Four of these carry a desk companion of up to 450 g and keep it from sliding when someone pats it with 50 N, which comes to about 14 N each. Above the desk, under the centre of each, the case has a round recess of 19.2 mm whose roof lies 5 mm up and rises 3.5 degrees outward; 2.5 mm outward of the centre a 3.1 mm hole goes through, widened to 4.6 mm up to a height of 5.8 mm, and the inside of the floor is 6.7 to 6.9 mm up, with free space above. It is pushed in by hand from below and must not turn or drop out; 40,000 a year.

Grip and a push-in fit both call for rubber. Silicone is compression moulded, with the parting at the widest line, out of sight, and the barb soft enough to strip out.

- **Body:** 19 mm across in the 19.2 mm recess, tapering to a 17 mm sole with a 0.6 mm edge radius. At 14 N the sole sees only about 0.07 MPa.
- **Back:** it slopes 3.5 degrees, like the recess, so the sole stands flat on the desk.
- **Peg:** 3 mm thick and 2.5 mm off centre, so the foot fits only one way round and can't turn.
- **Barb:** 4.1 mm across for the 3.1 mm hole, with a cone to lead it in. Its shoulder stands 7.0 mm up, 0.1 to 0.3 mm above the floor, so it can snap open at all four places.
- **Collar:** 4.4 mm across, it thickens the peg's root inside the widened part of the hole.

The model, in OpenSCAD:

```openscad
// Foot.

$fn = 96;

FOOT_H = 3;
FOOT_D = 19;
FOOT_SOLE = 17;
SOLE_R = 0.6;
// the seat follows the floor's rise
SEAT_Z = 5;
SEAT_SLOPE = 3.5;
PEG_D = 3;
PEG_X = 2.5;
BARB_Z = 7;
BARB = 0.55;
// the peg's root stands in a counterbore, which leads the barb in
COLLAR_D = 4.4;
COLLAR_Z = 5.7;

// half section of the foot, with its sole's edge rounded
module half() {
    flank = atan2(FOOT_H, (FOOT_D - FOOT_SOLE) / 2);
    steps = 16;
    polygon(concat(
        [[0, 0]],
        [for (i = [0 : steps])
            let (a = -90 + flank * i / steps)
            [FOOT_SOLE / 2 - SOLE_R * tan(flank / 2) + SOLE_R * cos(a),
             SOLE_R + SOLE_R * sin(a)]],
        [[FOOT_D / 2, FOOT_H], [FOOT_D / 2, SEAT_Z + 1], [0, SEAT_Z + 1]]
    ));
}

module body() {
    difference() {
        rotate_extrude() half();
        translate([0, 0, SEAT_Z])
            rotate([0, -SEAT_SLOPE, 0])
                translate([-FOOT_D, -FOOT_D, 0])
                    cube([2 * FOOT_D, 2 * FOOT_D, 5]);
    }
}

module peg() {
    rotate_extrude()
        polygon([
            [0, -3],
            [PEG_D / 2, -3],
            [PEG_D / 2, 0],
            [PEG_D / 2 + BARB, 0],
            [PEG_D / 2 + BARB, 0.4],
            [PEG_D / 2 - 0.4, 1.8],
            [0, 1.8]
        ]);
}

union() {
    body();
    translate([PEG_X, 0, COLLAR_Z - 2])
        cylinder(d = COLLAR_D, h = 2);
    // the barbed peg holds it, and clocks its sloping back
    translate([PEG_X, 0, BARB_Z])
        peg();
}
```
